The moving end of a cable chain hangs behind an 8 mm steel plate that sticks out from a lift carriage. This part lies on the front of that plate and backs up the screws.

**Interfaces, from the plate's free edge and its mid-height**
- The plate is 78 mm high, with 5 mm radii at its free corners.
- Two M6 × 25 screws, 31 and 59 mm in from the free edge and 17 mm below mid-height. They pass through this part and the plate into threaded inserts that go right through the chain end's 9 mm floor. The leads lie on its far side.

**Load**
- About 100 N from chain and cables, shaken at up to 7 m/s² all day.

It must come off with the screws. Dusty hall. Quantity: 120 a year.

The screws decide the thickness. Of their 25 mm, 8 go through the plate. With 10 mm here, 7 mm reach into the inserts: more than one diameter, and 2 mm short of the far side. With a 6 mm pad the screws would reach 11 mm, and stand 2 mm out among the leads.

In outline it follows the plate: 78 mm high with 5 mm corners, and 70 mm long from the free edge, so it reaches 11 mm past the inner screw. Over that length the thin plate is doubled, and the screw heads press on a stiff piece.

Flat, with two 6.6 mm holes, it is a laser-cut blank of S235, powder coated against the damp dust. Nothing needs to be welded, so it comes away with the chain.

CAD program (CadQuery, mm):

```python
"""Outrigger pad, on the front of the plate (the outrigger).

x runs out from the carriage, and the plate's free edge is at x = 150; y = 0 is mid-height, with y up; z = 0 is the plate's front face.
"""

import cadquery as cq

CLEAR = {4: 4.5, 5: 5.5, 6: 6.6, 8: 9, 10: 11, 12: 13.5, 16: 18}  # clearance holes: ISO 273 medium, but M16 is wider (17.5 there)
CARRIAGE_W = 420
CARRIAGE_H = 400
CARRIAGE_Z = 880
OUTRIGGER_L = 150
OUTRIGGER_H = 78
PAD_L = 70
PAD_T = 10
LIFT_TRACK_PITCH = 68
TRACK_SCREWS = (-14, 14)
LIFT_TRACK_X = 315
LIFT_TRACK_END = 990

OUTRIGGER_Z = CARRIAGE_Z + (CARRIAGE_H - OUTRIGGER_H) / 2
OUTRIGGER_HOLES = [(LIFT_TRACK_X - CARRIAGE_W / 2 + dx, LIFT_TRACK_END + LIFT_TRACK_PITCH / 2 - OUTRIGGER_Z) for dx in TRACK_SCREWS]

pad = (
    cq.Workplane("XY", origin=(OUTRIGGER_L - PAD_L / 2, 0, 0))
    .box(PAD_L, OUTRIGGER_H, PAD_T, centered=(True, True, False))
    .edges("|Z")
    .fillet(5)
    .faces(">Z")
    .workplane(origin=(0, 0, PAD_T))
    .pushPoints(OUTRIGGER_HOLES)
    .hole(CLEAR[6])
)

result = pad
```
